3,600 a year of these: the tool that presses a dent into the compost of one tray cell, so that a seed lands in the middle and stays there.

It hangs under a flat strip, 10 thick, with a 5.5 hole for each one, countersunk from above for M5 x 20 screws. Take the strip's underside as z = 0. At the bottom of the stroke the tray's top edge, level with the compost, is at z -5. The dent should be 12 to 15 deep. Its floor should be wider than 12, the bore that the seed falls from. Neighbours hang 42 away.

Firm compost pushes back with 20 N. It is wet and sticky, and it mustn't lift out with the tool or build up on it.

Wet compost clings to straight walls, so the punch is a cone: 22 at the strip and 17 at the tip over a length of 18. That is nearly 8° a side, and it comes free as soon as it starts to rise. The tip's edge is rounded to 2, so the dent has no sharp corner to crumble.

The length follows from the stroke: 5 to the tray's top plus a dent of 13. The 17 tip leaves a floor wider than the 12 bore that the seed falls from, even after rounding.

It is turned from 6061-T6 bar in one chucking, thread included. Aluminium stands wet compost, cuts fast at 3,600 a year and keeps the moving weight low.

The M5 thread is 11.5 deep for the 10 that the screw reaches in. It is blind, so the working face has no hole to fill with peat.

The model, in build123d:

```python
"""Punch."""

from collections import namedtuple
from build123d import *

PUNCH_D, PUNCH_TIP, PUNCH_L = 22, 17, 18
G18, G14 = 9.73, 13.16
THREAD = {3: 0.5, 4: 0.7, 5: 0.8, 6: 1, 8: 1.25, 10: 1.5, 12: 1, 14: 1, 16: 2, 22: 1.5, 28: 1.5, 48: 1.5, G18: 0.907, G14: 1.337}
Z = Vector(0, 0, 1)
UP, DOWN = (Align.CENTER, Align.CENTER, Align.MIN), (Align.CENTER, Align.CENTER, Align.MAX)


def facing(point, way, x=None):
    """A place at point whose z axis runs along way."""
    return Plane(origin=point, z_dir=way, x_dir=x).location


Bore = namedtuple("Bore", "at into d depth kind blind sink", defaults=("drill", False, 0))


def tapped(at, into, screw, depth, blind=False):
    return Bore(at, into, screw, depth, "tap", blind)


def tap_drill(d):
    return {8: 6.8, G18: 8.8}.get(d, d - THREAD[d])


def drill(holes):
    for hole in holes:
        with Locations(facing(hole.at, hole.into)):
            Cylinder(hole.d / 2, hole.depth, align=UP, mode=Mode.SUBTRACT)
            if hole.kind == "tap" and hole.blind:
                Cylinder(tap_drill(hole.d) / 2, hole.depth + 2 * THREAD[hole.d], align=UP, mode=Mode.SUBTRACT)
            if hole.sink:
                Cone(hole.sink / 2, hole.d / 2, (hole.sink - hole.d) / 2, align=UP, mode=Mode.SUBTRACT)


PUNCH_HOLES, PUNCH_ROUND = [tapped((0, 0, 0), -Z, 5, 11.5, True)], 2

with BuildPart() as punch:
    Cone(PUNCH_TIP / 2, PUNCH_D / 2, PUNCH_L, align=DOWN)
    fillet(punch.edges().sort_by(Axis.Z)[0], PUNCH_ROUND)
    drill(PUNCH_HOLES)

result = punch.part
```
